Base of a benchtop incubator, under its deck and electronics; 150 a year. It carries 750 N. x from the middle, y from the machine's front, z from the bench. Top z 46, foot z 10. A floor pan fits inside: 402 wide, y 54.5 to 601.5, up to z 42. Blocks welded into it at the side posts, x ±191 to ±199, are tapped for their studs and bear the base's top at z 44. Side posts, M8, at y 161, 489, z 30 lift 160 N each at x ±244. Top, M5: deck, x 0, ±178, y 309. M4 from below: rear panel, x -150, 0, 130, y 590; gas bracket, x 141, y 440, 540. M4 threads: supply plate, (-110, 440), (35, 440), (35, 555); relay, x 70, y 416.2, 463.8. Earth stud M4 (62, 562). Screw heads Ø7.6: x -155, -5, y 480, 530. Grommets Ø16: (100, 545), (60, 505), (180, 562); Ø26: (-150, 410). Front, z 26: sockets 116x21 at x -81, switch 36x19 at x -168. Rear: M12 gas inlet, x 180, z 26.

The base is wide, shallow and full of holes, so it is one 2 mm DC01 blank, laser cut and bent down on four sides into an upturned pan, 406.6 × 552 × 36. A milled plate would need separate walls. The bent walls stiffen the top and leave 402.6 mm inside for the floor pan. At the pan's own width of 402, about 0.07 of powder coat on each of the four meeting faces would make it some 0.3 too tight. The extra 0.6 leaves some 0.3 of play after coating, and the posts' studs draw the walls against the pan.

Each post puts 160 N × 41 mm = 6.6 N·m into a side wall. The 9 mm holes let its M8 stud clamp the wall to the floor pan behind it, so the thin wall doesn't take that alone.

Two millimetres hold fewer than three M4 threads, so the threaded places are 5.4 mm holes for clinch nuts. Holes of 10 mm clear the Ø7.6 screw heads. The side walls stop 0.5 short of the front and rear walls, which lets the corners close without a clash in bending.

Hands lift here, so the lower edges and the two front windows are broken 0.3. Powder coat covers the steel, but it insulates and narrows holes: a ring of Ø12 on top round the earth stud, and the holes for stud and clinch nuts, are masked and stay bare.

The model, in build123d:

```python
"""Plinth. An upturned pan that carries the deck and the electronics."""

import math
from build123d import *

SHEET = 2  # thickness of the sheet; it is bent at an inside radius of one thickness
EDGE_BREAK = 0.3  # on cut edges that a hand meets
PLINTH_HALF, PLINTH_Y, PLINTH_Z = 203.3, (52, 604), (10, 46)  # inside, 0.6 wider than the floor pan, for the powder coat
RAIL_Z = 30
RAIL_POSTS = (161, 489)
PORT_Z = 26
SWITCH_X = -168
PORT_X = -81
PORT_WINDOW = (116, 21)
GAS_INLET_X = 180
DATA_GROMMET, PLINTH_GROMMETS = (-150, 410), [(100, 545), (60, 505), (GAS_INLET_X, 562)]  # mains in, mains out, gas
DECK_Y, DECK = 304, 10
DECK_FOOT_SCREWS = (-178, 0, 178)
PANEL_FOOT_SCREWS = [(x, 590) for x in (-150, 0, 130)]
SUPPLY, SUPPLY_SCREWS = (-80, 505), [(x, y) for x in (-75, 75) for y in (-25, 25)]
SUPPLY_PLATE_SCREWS, PLINTH_EARTH = [(-30, -65), (115, -65), (115, 50)], (62, 562)
RELAY = (70, 440)
RELAY_SCREWS = [(0, -23.8), (0, 23.8)]
GAS_BRACKET = (125, 490)
GAS_BRACKET_SCREWS = [(16, -50), (16, 50)]
CLEAR = {3: 3.4, 4: 4.5, 5: 5.5, 6: 6.6, 8: 9, 12: 12.5}
CLINCH_HOLE = {3: 4.2, 4: 5.4}
GROMMET_HOLE, PLUG_HOLE = 16, 26  # the larger passes moulded HDMI, USB and RJ45 plugs


def block(x0, x1, y0, y1, z0, z1, mode=Mode.ADD):
    with Locations(((x0 + x1) / 2, (y0 + y1) / 2, (z0 + z1) / 2)):
        Box(abs(x1 - x0), abs(y1 - y0), abs(z1 - z0), mode=mode)


def rod(d, start, end, at=((0, 0),), along="z", mode=Mode.ADD):
    """Cylinders along an axis; at holds their other two coordinates."""
    middle = (start + end) / 2
    places = [{"x": Pos(middle, u, v) * Rot(0, 90, 0), "y": Pos(u, middle, v) * Rot(90, 0, 0), "z": Pos(u, v, middle)}[along] for u, v in at]
    with Locations(*places):
        Cylinder(d / 2, abs(end - start), mode=mode)


def bore(d, start, end, at=((0, 0),), along="z"):
    rod(d, start, end, at, along, Mode.SUBTRACT)


def about(centre, pattern, turn=0):
    """A pattern of points, turned and set about a centre."""
    c, s = math.cos(math.radians(turn)), math.sin(math.radians(turn))
    return [(centre[0] + x * c - y * s, centre[1] + x * s + y * c) for x, y in pattern]


def outline(*corners):
    """A polygon whose corners are (x, y) or (x, y, radius)."""
    with BuildSketch() as sketch:
        Polygon(*[c[:2] for c in corners], align=None)
        for x, y, radius in (c for c in corners if len(c) == 3):
            fillet(sketch.vertices().sort_by_distance((x, y, 0))[0], radius)
    return sketch.sketch


def prism(sketch, start, end, along="z", mode=Mode.ADD):
    """Extrudes a sketch drawn in the other two coordinates."""
    plane, way = {"x": (Plane.YZ.offset(start), (1, 0, 0)), "y": (Plane.XZ.offset(-start), (0, 1, 0)), "z": (Plane.XY.offset(start), (0, 0, 1))}[along]
    extrude(plane * sketch, amount=end - start, dir=way, mode=mode)


def rounded(width, height, radius, *at):
    with BuildSketch() as sketch:
        with Locations(*(at or [(0, 0)])):
            if 2 * radius < min(width, height):
                RectangleRounded(width, height, radius)
            else:
                SlotOverall(max(width, height), min(width, height), rotation=90 * (height > width))
    return sketch.sketch


def flange(a, b, out, up, height, wings=(0, 0)):
    """Bends a leg up from the flat's edge a-b, which lies on the outer face. wings lengthen the leg to close a corner."""
    a, edge, r = Vector(a), Vector(b) - Vector(a), 2 * SHEET
    way, plane = edge.normalized(), Plane(a, x_dir=out, z_dir=Vector(out).cross(Vector(up)))
    with BuildSketch() as bend:
        with Locations((0, r)):
            Circle(r)
            Circle(SHEET, mode=Mode.SUBTRACT)
        Rectangle(r, r, align=Align.MIN, mode=Mode.INTERSECT)
    leg = outline((SHEET, r), (r, r), (r, height), (SHEET, height))
    extrude(plane * bend.sketch, amount=edge.length, dir=way)
    extrude(Pos(-way * wings[0]) * (plane * leg), amount=edge.length + sum(wings), dir=way)


def break_edges(part, size, thickness=SHEET, below=math.inf):
    """Breaks a panel's cut edges on both faces, but for its round holes. A size of 0 leaves the blank as the laser cuts it."""
    if size:
        cut = {face for face in part.faces() if any(thickness - 0.01 < edge.length < 1.2 * thickness for edge in face.edges().filter_by(GeomType.LINE))}
        rims = {edge for face in cut for edge in face.edges()}
        chamfer([edge for face in part.faces() if face not in cut for edge in face.edges() if edge in rims and not edge.is_closed and edge.center().Z < below], size)


edge = EDGE_BREAK

x, (y0, y1), (z0, z1), r = PLINTH_HALF, PLINTH_Y, PLINTH_Z, 2 * SHEET
with BuildPart() as part:
    block(r - x, x - r, y0 + r, y1 - r, z1 - SHEET, z1)
    for side in (-1, 1):
        flange((side * (x - r), y0 + r, z1), (side * (x - r), y1 - r, z1), (side, 0, 0), (0, 0, -1), z1 - z0, wings=(1.5, 1.5))
    for y, way in ((y0 + r, -1), (y1 - r, 1)):
        flange((r - x, y, z1), (x - r, y, z1), (0, way, 0), (0, 0, -1), z1 - z0, wings=(r, r))
    prism(rounded(*PORT_WINDOW, 5, (PORT_X, PORT_Z)), y0, y0 + SHEET, "y", Mode.SUBTRACT)
    prism(rounded(36, 19, 1, (SWITCH_X, PORT_Z)), y0, y0 + SHEET, "y", Mode.SUBTRACT)
    bore(CLEAR[12], y1 - SHEET, y1, [(GAS_INLET_X, PORT_Z)], "y")
    bore(CLEAR[8], -x, x, [(y, RAIL_Z) for y in RAIL_POSTS], "x")
    bore(CLEAR[5], z1 - SHEET, z1, [(u, DECK_Y + DECK / 2) for u in DECK_FOOT_SCREWS])
    bore(10, z1 - SHEET, z1, about(SUPPLY, SUPPLY_SCREWS))
    bore(CLINCH_HOLE[4], z1 - SHEET, z1, about(SUPPLY, SUPPLY_PLATE_SCREWS) + about(RELAY, RELAY_SCREWS))
    bore(4, z1 - SHEET, z1, [PLINTH_EARTH])
    bore(CLEAR[4], z1 - SHEET, z1, PANEL_FOOT_SCREWS + about(GAS_BRACKET, GAS_BRACKET_SCREWS))
    bore(GROMMET_HOLE, z1 - SHEET, z1, PLINTH_GROMMETS)
    bore(PLUG_HOLE, z1 - SHEET, z1, [DATA_GROMMET])
    break_edges(part, edge, below=z1 - r - SHEET)

result = part.part
```
